We need a door for the cell of a small drone, opened with a fingernail before every charge and never with a tool.

Measure z up from the drone's underside, which the door must continue flush. The recess in the lower shell is 21.2 mm wide and 1.25 mm deep, and runs from y = -23.7 to 20.6, with a 0.6 mm ledge all round. The shell's floor is 0.9 mm thick. Above it, the rear wall has two openings 3.6 mm wide at x = ±8, reaching 2.4 mm behind the recess. In front there is one opening 10.2 mm wide, reaching to y = 23. A nail can reach the front edge through a notch 5 mm wide.

The cell, 32 x 19 x 7 mm and 9 g, lies on the door between y = -16 and 16; soft foam above presses it down. In front of it is free room from y = 16.5 to 20.7, up to z = 8. The cell gets warm and needs air. 50,000 a year.

A door without tools needs hooks on one side and a spring on the other, and both can be one ABS moulding.

The plate is 1.1 mm thick, with 0.15 mm of play in its recess all round. Two tabs at the rear, 2.4 mm wide, reach 1.3 mm beyond the plate and lie on top of the shell's floor.

The latch stands in the free room in front of the cell. A straight finger in that height would take all the bending at its root, so I fold it into a hairpin of two 1 mm legs, 7.8 mm high, which share it. Its barb hooks 0.6 mm over the floor's edge and has a sloped lead-in, so the door clicks shut when pressed. The latch's foot meets the plate after 1 mm of travel, before a strong thumb bends the spring too far.

Ten slots, 14 x 1.3 mm, let air to the cell and save weight.

The part in CadQuery (millimetres):

```python
"""Battery door."""

import cadquery as cq

DISC_R = 32.5
WALL = 0.9
BAY_W = 20
BAY_L = 33
HATCH_REAR, HATCH_FRONT, LEDGE, DOOR_GAP, DOOR_T = -23.1, 20, 0.6, 0.15, 1.1
TAB_X = 8
TAB_W = 2.4
TAB_L = 1.3
LATCH_W, LATCH_H, LATCH_T, LATCH_FOOT, LATCH_TRAVEL, BARB = 9, 7.8, 1, 14, 1, 0.6
VENT_ROW_PITCH = 2.8
DOOR_VENT = (14, 1.3)


def latch_legs():
    """y of the latch's root leg and of its free leg's outer face."""
    return BAY_L / 2 + 0.1, HATCH_FRONT + LEDGE - 2 * DOOR_GAP


rear, front = HATCH_REAR - LEDGE + DOOR_GAP, HATCH_FRONT + LEDGE - DOOR_GAP
(root, face), barb, lean = latch_legs(), HATCH_FRONT + LEDGE + BARB, 0.25

door = (
    cq.Workplane("XY", origin=(0, (front + rear) / 2, 0))
    .rect(BAY_W + 2 * (LEDGE - DOOR_GAP), front - rear)
    .extrude(DOOR_T)
    .edges("|Z")
    .fillet(0.7)
)
for y, width in ((root + LATCH_T, LATCH_W), (face - LATCH_T - LATCH_TRAVEL, LATCH_FOOT)):
    door = door.cut(
        cq.Workplane("XY", origin=(0, y, 0)).box(width + 2, 5, DOOR_T, centered=(True, False, False))
    )
vents = cq.Workplane("XY").rarray(1, VENT_ROW_PITCH, 1, 10).slot2D(*DOOR_VENT).extrude(DOOR_T)
door = door.cut(vents)

# The latch's foot meets the plate before the spring is bent too far
foot = cq.Workplane("XY", origin=(0, face - LATCH_T / 2, 0)).rect(LATCH_FOOT, LATCH_T).extrude(DOOR_T)

tabs = (
    cq.Workplane("XY", origin=(0, rear + 0.2, WALL))
    .rarray(2 * TAB_X, 1, 2, 1)
    .rect(TAB_W, 2 * (TAB_L + 0.2))
    .extrude(DOOR_T)
    .edges("|Z")
    .fillet(0.4)
)

# The latch is a hairpin spring; its barb has a lead-in of 25 degrees
hairpin = (
    cq.Workplane("YZ")
    .polyline([
        (root, 0), (root + LATCH_T, 0), (root + LATCH_T, DOOR_T), (root + LATCH_T + 0.08, LATCH_H - LATCH_T),
        (face - LATCH_T - lean, LATCH_H - LATCH_T), (face - LATCH_T, DOOR_T), (face - LATCH_T, 0), (face, 0),
        (face, WALL), (barb, WALL), (barb, WALL + 0.3), (face - 0.05, WALL + 2.3),
        (face - lean, LATCH_H), (root + 0.08, LATCH_H), (root, DOOR_T),
    ])
    .close()
    .extrude(LATCH_W, both=True)
    .edges("|X")
    .edges(">>Z or >>Z[-2]")
    .fillet(0.5)
)
latch = (
    cq.Workplane("XZ")
    .polyline([
        (-LATCH_W / 2, 0), (LATCH_W / 2, 0), (LATCH_W / 2, DOOR_T),
        (LATCH_W / 2 - 0.08, LATCH_H), (-LATCH_W / 2 + 0.08, LATCH_H), (-LATCH_W / 2, DOOR_T),
    ])
    .close()
    .extrude(-DISC_R)
    .intersect(hairpin)
)

result = door.union(tabs).union(latch.union(foot))
```
